This link joins the shoulder and elbow drives of a welding robot, whose parallel axes lie 900 mm apart. Datum is the shoulder axis on its drive's output face. That face has a 40 mm pilot, twelve M12 threads on a 130 mm circle and an 8 mm dowel at radius 90; it gives 3920 N m at peak. The elbow's face lies 14 mm nearer the robot's middle plane, with a 40 mm pilot, eight M10 on 96 mm, a dowel at radius 60 and 1470 N m. The drives' cases end 8 and 6 mm behind these faces. Beyond the elbow hang 68 kg, centred about 118 mm to the inner side of the datum face. A 22 mm cable loom must run inside, in and out on the inner side through 56 mm grommet holes. The laser's fibre and hoses are clamped to the link with M5 and M6 screws, an earth wire ends on an M6 screw, and a stop that narrows the elbow's range can be added on an M8 thread. A 6 mm gauge pin masters each axis: it comes through the drive's flange, at radius 134 at the shoulder and 88 at the elbow, and enters the link. Yearly need: 300, for a shop with dust and spatter.

The load hangs to one side, so the link is twisted as well as bent, and a closed box suits it. I cast it in A356, heat-treated to T6, round one core, with walls of 8 to 10 mm along the hollow. A plain box of 160 × 112 mm with 8 mm walls sees about 22 MPa at 3920 N m, before holes and bevels are counted. The rims round the end pockets are thicker, up to about 58 mm at the shoulder and 44 at the elbow, both at the back edge just short of the hollow, so the foundry has to set risers or chills there.

A pocket at each end, open outward, lets a wrench reach the output screws and gives the core its prints. The loom runs through the hollow between them. The pocket floors are 32 mm thick. Wells 18.5 deep take hardened washers, which keep the M12 screws' 70 kN to about 125 MPa on the aluminium. Friction then holds 12 × 70 × 0.15 × 0.065 = 8.2 kN m.

The pilots centre the link. Each dowel lies in a slot that points at its pilot, with 1 mm of room each way along it, so scatter in the dowel's radius can't jam the joint.

The part in CadQuery (millimetres):

```python
"""Lower arm. Origin on the shoulder axis (J2) in the robot's middle plane; the brief's datum face lies at y = -118. z runs to the elbow axis (J3), and -y points outward."""

import math
import cadquery as cq

ARM_L = 900  # J2 to J3
X, Y, Z = cq.Vector(1, 0, 0), cq.Vector(0, 1, 0), cq.Vector(0, 0, 1)
LEAD_IN = 0.8  # chamfer on seats and spigots
PITCH = {3: 0.5, 4: 0.7, 5: 0.8, 6: 1, 8: 1.25, 10: 1.5, 11: 1, 12: 1.75, 16: 2, 20: 2.5, 24: 3, 25: 1.5, 32: 1.5}
CORE = {3: 2.5, 4: 3.3, 5: 4.2, 6: 5, 8: 6.8, 10: 8.5, 11: 10, 12: 10.2, 16: 14, 20: 17.5, 24: 21, 25: 23.5, 32: 30.5}
CLEAR = {3: 3.4, 4: 4.5, 5: 5.5, 6: 6.6, 8: 9, 10: 11, 12: 13.5}
POINT, REAM_STOCK = 140, 0.2  # the drills' point angle; what they leave for the reamer
J2_WASHER, J3_WASHER = (13, 30, 6), (10.5, 25, 4)  # DIN 7349 M12 and M10, hardened
HUB_PIN = (8, 20)
DOWEL_FLOAT, DOWEL_PLAY, DOWEL_LEAD = 1, 0.02, 0.5  # of a slot in which a dowel only clocks its piece: room each way along it, play across it, lead-in
ZERO_D, ZERO_L = 6, 10  # each axis is mastered by a gauge pin in a reamed hole of both its links: diameter, and depth where it is blind


class Holes:
    """Like holes in one face, whose z points out of the metal. kind: through, tap, tap through, blind ream, recess, seat (H7, with a lead-in) or slot (along x, for a dowel)."""

    def __init__(self, face, spots, d, depth, kind, sink=()):
        self.face = face
        self.spots = spots
        self.d = d
        self.depth = depth
        self.kind = kind
        self.sink = sink  # counterbore: diameter and depth; lead-in: diameter


def level(z, x=0, y=0):
    return cq.Plane((x, y, z), X, Z)


def near(y, x=0, z=0):
    """A face that looks to -y; its x and y are the piece's x and z."""
    return cq.Plane((x, y, z), X, -Y)


def far(y, x=0, z=0):
    return cq.Plane((x, y, z), X, Y)


def ahead(x, y=0, z=0):
    """A face that looks to +x; its x and y are the piece's y and z."""
    return cq.Plane((x, y, z), Y, X)


def polar(r, angle):
    return r * math.cos(math.radians(angle)), r * math.sin(math.radians(angle))


def ring(count, circle, start=0):
    return [polar(circle / 2, start + 360 * k / count) for k in range(count)]


MIDDLE = [(0, 0)]


def tapped(face, spots, size, length, through=False):
    return Holes(face, spots, size, length, "tap through" if through else "tap")


def reamed(face, spots, d, depth):
    return Holes(face, spots, d, depth, "blind ream")


def dowelled(face, spots, pin):
    return reamed(face, spots, pin[0], pin[1] / 2 + 0.5)


def slotted(holes, toward=MIDDLE[0]):
    """A dowel's hole as a slot that points at the pilot or dowel which centres the piece."""
    spot, centre = (holes.face.toWorldCoords(point) for point in (*holes.spots, toward))
    width = holes.d + DOWEL_PLAY
    return Holes(cq.Plane(spot, centre - spot, holes.face.zDir), MIDDLE, width, holes.depth, "slot", (width + 2 * DOWEL_LEAD,))


def mirrored(spots):
    """The same spots on a face that looks the other way."""
    return [(x, -y) for x, y in spots]


def seat(face, d, depth, lead_in=LEAD_IN):
    return Holes(face, MIDDLE, d, depth, "seat", (d + 2 * lead_in,))


def recess(face, d, depth):
    return Holes(face, MIDDLE, d, depth, "recess")


def drilled_depth(holes):
    return holes.depth + (3 * PITCH[holes.d] if holes.kind == "tap" else 0.5 if holes.kind == "blind ream" else 0)


class Cycloid:
    """Two-stage cycloidal reducer on its own angular-contact bearings. Origin on the seat of the case's flange, the output along +z."""

    def __init__(self, out_d, out_z, out_bolts, dowel, zero):
        self.out_d = out_d
        self.out_z = out_z
        self.out_bolts = out_bolts
        self.dowel = dowel  # in the output
        self.zero = zero  # the gauge pin's way through the flange


CYCLOID_J2 = Cycloid(204, 38, ring(12, 130, 15), dowel=[polar(90, 60)], zero=[polar(134, 120)])
CYCLOID_J3 = Cycloid(140, 32, ring(8, 96, 22.5), dowel=[polar(60, 45)], zero=[polar(88, 120)])
OUTPUT_PILOT = 40
J2_SEAT_Y = -80
ARM_HUB_R, ARM_TOP_R, ARM_WALL = 134, 100, 8
ARM_FRONT = [(108, 80), (75, 146), (47, 224), (23, 332), (8, 447), (3, 557), (6, 668), (22, 760), (54, 818)]
ARM_BACK = [(-118, 870), (-136, 790), (-152, 682), (-167, 550), (-175, 402), (-175, 270), (-167, 140), (-152, 34)]
ARM_OUT_Y, ARM_PART_Y, ARM_IN_Y = -260, -200, -148
ARM_LAYERS = [(ARM_OUT_Y, 13, 25, 13), (-236, 1, 1, 1), (ARM_PART_Y, 0, 0, 0), (-166, 1, 1, 1), (ARM_IN_Y, 10, 16, 16)]  # y; inset at the hubs, in front, behind
ARM_EDGE_R = 10
CREASE, CREASE_DEPTH = [(-156, 120), (-140, 294), (-120, 428), (-88, 540), (-47, 646), (5, 741), (60, 816)], 2.5
J2_POCKET = [(0, 0, 105), (-66, 132, 42)]  # circles round the mouth
J3_POCKET = [(0, ARM_L, 78), (-58, 790, 34)]
J2_FLOOR_D = 172
J3_FLOOR_D = 132
FLOOR_T = 32
WASHER_SINK = 18.5
J2_OUT_Y = J2_SEAT_Y - CYCLOID_J2.out_z
J3_SEAT_Y = -72
J3_OUT_Y = J3_SEAT_Y - CYCLOID_J3.out_z
BOSS_LIP = 5  # the arm's bosses reach over the outputs
BRIDGES, BRIDGE_Y = [((-92, 70), (-34, 104)), ((-82, 838), (-30, 816))], -220  # seats for the fibre's clamps, in the pockets
ARM_PADS, PAD_PROUD, PAD_ROOT = [((-119, 255), (-74, 267)), ((-118, 688), (-73, 677))], 4, 16
ARM_STOP, ARM_STOP_Y, ARM_EARTH = (-6, 758), -114, (-130, 215)
ARM_PORTS, PORT_D = [((a[0] + b[0]) / 2, (a[1] + b[1]) / 2) for a, b in ARM_PADS], 56  # the harness goes in and out on the inner side
PORT_FACES = [far(ARM_IN_Y, *port) for port in ARM_PORTS]
J2_LID_BOLTS, J3_LID_BOLTS = ring(4, 156), ring(4, 118)
J2_FLOOR, J3_FLOOR = near(J2_OUT_Y - FLOOR_T), near(J3_OUT_Y - FLOOR_T, z=ARM_L)
ARM_CUTS = {
    "J2 screws": Holes(J2_FLOOR, CYCLOID_J2.out_bolts, CLEAR[12], FLOOR_T, "through", (J2_WASHER[1] + 1, WASHER_SINK)),
    "J3 screws": Holes(J3_FLOOR, CYCLOID_J3.out_bolts, CLEAR[10], FLOOR_T, "through", (J3_WASHER[1] + 1, WASHER_SINK)),
    "J2 dowel slot": slotted(dowelled(far(J2_OUT_Y), mirrored(CYCLOID_J2.dowel), HUB_PIN)),
    "J3 dowel slot": slotted(dowelled(far(J3_OUT_Y, z=ARM_L), mirrored(CYCLOID_J3.dowel), HUB_PIN)),
    "J2 zero": reamed(far(J2_OUT_Y + BOSS_LIP), mirrored(CYCLOID_J2.zero), ZERO_D, ZERO_L),
    "J3 zero": reamed(far(J3_OUT_Y + BOSS_LIP, z=ARM_L), mirrored(CYCLOID_J3.zero), ZERO_D, ZERO_L),
    "stop seat": tapped(ahead(ARM_STOP[0] + 16, ARM_IN_Y + 24, ARM_STOP[1]), MIDDLE, 8, 16),
    "J2 lid screws": tapped(J2_FLOOR, J2_LID_BOLTS, 3, 7),
    "J3 lid screws": tapped(J3_FLOOR, J3_LID_BOLTS, 3, 7),
    "pad screws": tapped(near(ARM_OUT_Y - PAD_PROUD), [end for pad in ARM_PADS for end in pad], 6, PAD_PROUD + PAD_ROOT, True),
    "bridge screws": tapped(near(BRIDGE_Y), [end for bridge in BRIDGES for end in bridge], 5, 7),
    "earth screw": tapped(far(ARM_IN_Y, *ARM_EARTH), MIDDLE, 6, ARM_WALL, True),
    "J2 output room": recess(far(J2_OUT_Y + BOSS_LIP), CYCLOID_J2.out_d + 2, BOSS_LIP),
    "J3 output room": recess(far(J3_OUT_Y + BOSS_LIP, z=ARM_L), CYCLOID_J3.out_d + 2, BOSS_LIP),
    "J2 pilot": seat(far(J2_OUT_Y), OUTPUT_PILOT, FLOOR_T),
    "J3 pilot": seat(far(J3_OUT_Y, z=ARM_L), OUTPUT_PILOT, FLOOR_T),
}


def spun(points):
    """A half section (r, z), revolved about z."""
    return cq.Workplane("XZ").polyline(points).close().revolve(360, (0, 0), (0, 1)).val()


def rod(face, d, length, end_d=None):
    """A round or a cone that stands on a face; a negative length goes into it."""
    body = spun([(0, 0), (d / 2, 0), ((d if end_d is None else end_d) / 2, length), (0, length)])
    return body.moved(cq.Location(face))


def block(x, y, z):
    """A block between the given pairs of coordinates."""
    return cq.Workplane(origin=(x[0], y[0], z[0])).box(x[1] - x[0], y[1] - y[0], z[1] - z[0], centered=False)


def slot_shape(holes):
    width, mouth = holes.d, holes.sink[0]
    lead = (
        cq.Workplane()
        .slot2D(2 * DOWEL_FLOAT + mouth, mouth)
        .workplane(offset=-DOWEL_LEAD)
        .slot2D(2 * DOWEL_FLOAT + width, width)
        .loft(ruled=True)
    )
    return cq.Workplane().slot2D(2 * DOWEL_FLOAT + width, width).extrude(-holes.depth).union(lead).val()


def hole_shape(holes):
    """What one of the holes takes away, its mouth on z = 0."""
    if holes.kind == "slot":
        return slot_shape(holes)
    r, depth, top = holes.d / 2, holes.depth, 0.5 * (holes.kind != "recess")
    side = [(r, top)]
    if len(holes.sink) == 2:
        side = [(holes.sink[0] / 2, top), (holes.sink[0] / 2, -holes.sink[1]), (r, -holes.sink[1])]
    elif holes.sink:
        side = [(holes.sink[0] / 2, 0), (r, r - holes.sink[0] / 2)]
    side.append((r, -depth))
    if holes.kind in ("tap", "blind ream"):
        r, depth = (CORE[holes.d] if holes.kind == "tap" else holes.d - REAM_STOCK) / 2, drilled_depth(holes)
        side += [(r, -holes.depth), (r, -depth)]
        depth += r / math.tan(math.radians(POINT / 2))
    return spun([(0, side[0][1]), *side, (0, -depth)])


def machine(body, cuts):
    """Takes the listed holes, recesses and seats out of the piece."""
    for holes in cuts.values():
        tool = hole_shape(holes)
        body = body.cut(cq.Workplane(holes.face).pushPoints(holes.spots).eachpoint(lambda loc: tool.moved(loc), True))
    return body


def inset(points, by):
    """An edge moved to its left; by is one distance, or one for each point."""
    moved = []
    for k, point in enumerate(points):
        way = (cq.Vector(points[min(k + 1, len(points) - 1)]) - cq.Vector(points[max(k - 1, 0)])).normalized()
        step = by[k] if isinstance(by, list) else by
        moved.append((point[0] - way.y * step, point[1] + way.x * step))
    return moved


def arc(x, y, r, start, size):
    return cq.Edge.makeCircle(r, cq.Vector(x, y, 0), Z, start, start + size)


def outline(face, edges):
    return cq.Wire.assembleEdges(edges).moved(cq.Location(face))


def hull(face, circles, grow=0):
    """The outline of a band laid round circles (x, y, r) that are listed anticlockwise."""
    circles = [(x, y, r + grow) for x, y, r in circles]
    ways = [math.degrees(math.atan2(b[1] - a[1], b[0] - a[0]) - math.acos((a[2] - b[2]) / math.dist(a[:2], b[:2]))) for a, b in zip(circles, circles[1:] + circles[:1])]
    arcs = [arc(x, y, r, ways[k - 1], (ways[k] - ways[k - 1]) % 360) for k, (x, y, r) in enumerate(circles)]
    edges = []
    for a, b in zip(arcs, arcs[1:] + arcs[:1]):
        edges += [a, cq.Edge.makeLine(a.endPoint(), b.startPoint())]
    return outline(face, edges)


def layered(outlines):
    """A drafted body through outlines that lie one behind the other."""
    return cq.Solid.makeLoft(outlines, True)


def taper(length, angle):
    return abs(length) * math.tan(math.radians(angle))


def pad(ends, width, root_y, face_y):
    """An oblong boss along y, drafted toward its face."""
    circles = [(*end, width / 2) for end in ends]
    return layered([hull(near(root_y), circles, taper(face_y - root_y, 3)), hull(near(face_y), circles)])


def round_edges(body, r, layers):
    """Rounds the creases of a layered body at the given y."""
    return cq.Workplane(obj=body).edges().filter(lambda e: any(abs(e.Center().y - y) < 0.01 for y in layers)).fillet(r)


def arm_outline(y, hub, front, back):
    """Two hubs, joined by a bow."""
    fade = [hub + (front - hub) * share for share in (0.5, 0.9, 1, 1, 1, 1, 1, 0.9, 0.4)]
    low = arc(0, 0, ARM_HUB_R - hub, 205, 160)
    top = arc(0, ARM_L, ARM_TOP_R - hub, -22, 172)

    def bow(a, points, b):
        return cq.Edge.makeSpline(
            [a.endPoint(), *(cq.Vector(point) for point in points), b.startPoint()],
            tangents=[a.tangentAt(1), b.tangentAt(0)],
            scale=False,
        )

    return outline(near(y), [low, bow(low, inset(ARM_FRONT, fade), top), top, bow(top, inset(ARM_BACK, back), low)])


def crease_outline(y, by):
    return (
        cq.Workplane(near(y))
        .spline(inset(CREASE, by))
        .lineTo(200, 900)
        .lineTo(200, 1100)
        .lineTo(-250, 1100)
        .lineTo(-250, 100)
        .close()
        .val()
    )


def arm_skin():
    skin = round_edges(layered([arm_outline(*layer) for layer in ARM_LAYERS]), ARM_EDGE_R, [ARM_LAYERS[k][0] for k in (1, 3)])
    skin = skin.cut(layered([crease_outline(ARM_OUT_Y - 1, -2), crease_outline(ARM_OUT_Y + CREASE_DEPTH, 4)]))
    for z, r, out_y in ((0, ARM_HUB_R, J2_OUT_Y), (ARM_L, ARM_TOP_R, J3_OUT_Y)):
        skin = skin.union(rod(far(ARM_LAYERS[3][0] - 4, z=z), 2 * r - 7, out_y + BOSS_LIP - ARM_LAYERS[3][0] + 4, 2 * r - 12))
    for ends in ARM_PADS:
        skin = skin.union(pad(ends, 22, ARM_OUT_Y + 5, ARM_OUT_Y - PAD_PROUD))
    skin = skin.union(rod(far(ARM_STOP_Y, *ARM_STOP), 30, -46, 34))  # seat for a stop that narrows J3's range
    return skin.union(rod(far(J2_OUT_Y + BOSS_LIP, *CYCLOID_J2.zero[0]), 18, ARM_IN_Y - 4 - J2_OUT_Y - BOSS_LIP, 21))  # for the gauge pin of J2


def arm_pocket(circles, floor_d, floor_y, grow=0, past=20):
    (x, z, r), tip = circles
    at = lambda y: (y - ARM_OUT_Y) / (floor_y - ARM_OUT_Y)
    return layered([hull(near(y), [(x, z, r + (floor_d / 2 + 3 - r) * at(y)), (*tip[:2], tip[2] - 5 * at(y))], grow) for y in (ARM_OUT_Y - past, floor_y + grow)])


def arm_room():
    """The two pockets, and the hollow between them."""
    pockets = [(J2_POCKET, J2_FLOOR_D, J2_OUT_Y - FLOOR_T), (J3_POCKET, J3_FLOOR_D, J3_OUT_Y - FLOOR_T)]
    walls = [(ARM_OUT_Y + ARM_WALL + CREASE_DEPTH, 30, 30, 18), (-232, 10, 10, 10), (-169, 10, 10, 10), (ARM_IN_Y - ARM_WALL, 20, 21, 21)]
    room = cq.Workplane(obj=layered([arm_outline(*layer) for layer in walls]))
    room = room.intersect(block((-300, 300), (-300, 0), (110, 800)))
    for pocket in pockets:
        room = room.cut(arm_pocket(*pocket, grow=ARM_WALL))
    for ends in ARM_PADS:  # metal for the pads' threads
        room = room.cut(pad(ends, 20, ARM_OUT_Y + PAD_ROOT, ARM_OUT_Y))
    for pocket, way in zip(pockets, (1, -1)):
        (hub, (x, z, r)), floor_d, floor_y = pocket
        mouth = cq.Workplane(obj=arm_pocket(*pocket)).intersect(block((-300, 300), (-300, ARM_IN_Y - ARM_WALL), (-200, 1100)))
        window = cq.Workplane(level(z, x - 4, -196)).rect(1.2 * r, 56).extrude(way * (r + 30)).edges("|Z").fillet(14)
        room = room.union(mouth)
        room = room.union(rod(near(floor_y, *hub[:2]), floor_d + 4, floor_y - ARM_IN_Y + ARM_WALL + 1, floor_d + 6))
        room = room.union(window)  # window to the hollow
    for face in PORT_FACES:
        room = room.union(rod(face, PORT_D, -ARM_WALL - 4))
    for a, b in BRIDGES:
        a, b = cq.Vector(a), cq.Vector(b)
        middle, way = (a + b) * 0.5, (b - a).normalized()
        room = room.cut(pad([(middle + way * s).toTuple()[:2] for s in (-75, 75)], 16, BRIDGE_Y + 18, BRIDGE_Y))
        room = room.cut(pad([(middle + way * s).toTuple()[:2] for s in (-12, 12)], 28, BRIDGE_Y + 16, BRIDGE_Y - 4))
    return room


result = machine(arm_skin().cut(arm_room()), ARM_CUTS)
```
